Please design a bumper for the front edge of a quadcopter's floor plate, which is laminate and would chip when the aircraft noses into the ground.

Heights are from the ground; x and y are from the middle of the aircraft, nose towards -y. The plate is 2.5 mm thick with its underside at 3.15. Its edge runs from (0, -92) to (±12, -95), (±17.5, -92) and back towards (±16.5, -57), with corners rounded 15, 4 and 4 mm. Two M3 screws go up through the plate at (±13.25, -88.5) into columns. They have button heads 5.7 mm across and 1.65 high, which must not touch the ground. The aircraft stands level at height 0. A camera looks out just above the plate, so stay below 10 mm. 400 a year.

A shoe round the nose can use the two column screws that are there anyway. I print it in PA12, sole down: tough enough for knocks, and no mould.

The plate drops into a recess of its own outline with 0.2 mm play. Below it the shoe fills the 3.15 mm down to the ground. In front stands a wall about 2.5 mm thick, which takes the blow before the laminate does. Round the plate's outer corners, near (±17.5, -92), it thins to 1.3 mm: that is its weak spot, and the first place to look for cracks after a hard knock. The wall ends at 7.2 mm, 1.55 above the plate, so it covers the whole edge and stays out of the camera's view.

The screw heads sit in 6.2 mm recesses, 1.95 deep, which hides them by 0.3 mm and leaves 1.2 mm of nylon clamped under the plate. The lower front edge has a 1.2 mm chamfer so that it doesn't catch on rough ground. The shoe stops at y = -80, just behind the screws.

CAD program (CadQuery, mm):

```python
"""Nose bumper. A shoe round the bottom plate's nose, held by the two front column screws."""

import cadquery as cq

PLATE_T = 2.5
BRACE_T = 4
BUTTON_H = 1.65
DECK_Z = BUTTON_H + BRACE_T  # top of the bottom plate: arms and columns stand on it
BOTTOM_Z = DECK_Z - PLATE_T
M3_HOLE = 3.2
HEAD_RECESS_D = 6.2
PLAY = 0.2
NOSE_COLUMN = (13.25, -88.5)
BOTTOM_NOSE = [(0, -92, 15), (12, -95, 4), (17.5, -92, 4), (16.5, -57, 10)]
BUMPER_OUTLINE = [(0, -94, 12), (9, -98, 8), (16.5, -96.5, 5), (20.5, -87, 8), (19.5, -80, 0)]
BUMPER_H, BUMPER_CHAMFER, BUMPER_BEVEL = 7.2, 1.2, 0.6
BUMPER_FLOOR = 1.2  # over the screw heads


def rounded(corners):
    """The outline through a ring of corners (x, y, radius)."""
    points = [cq.Vector(x, y, 0) for x, y, _ in corners]
    face = cq.Face.makeFromWires(cq.Wire.makePolygon(points, close=True))
    for point, (_, _, r) in zip(points, corners):
        if r:
            corner = min(face.Vertices(), key=lambda v: (v.Center() - point).Length)
            face = face.fillet2D(r, [corner])
    return face.outerWire()


def both_sides(half):
    return [*half, *[(-x, y, r) for x, y, r in reversed(half) if x]]


def pair(*points):
    return [(side * x, y) for x, y in points for side in (1, -1)]


part = cq.Workplane("XY").add(rounded(both_sides(BUMPER_OUTLINE))).toPending().extrude(BUMPER_H)
for face, size in (("<Z", BUMPER_CHAMFER), (">Z", BUMPER_BEVEL)):
    part = part.faces(face).edges("not >Y").chamfer(size)

nose = (
    cq.Workplane("XY")
    .add(rounded(both_sides(BOTTOM_NOSE)))
    .toPending()
    .offset2D(PLAY)
    .extrude(BUMPER_H)
    .translate((0, 0, BOTTOM_Z))
)
columns = cq.Workplane("XY").pushPoints(pair(NOSE_COLUMN))
screws = columns.circle(M3_HOLE / 2).extrude(BOTTOM_Z)
heads = (
    cq.Workplane("XY")
    .pushPoints(pair(NOSE_COLUMN))
    .circle(HEAD_RECESS_D / 2)
    .extrude(BOTTOM_Z - BUMPER_FLOOR)
)

result = part.cut(nose).cut(screws).cut(heads)
```
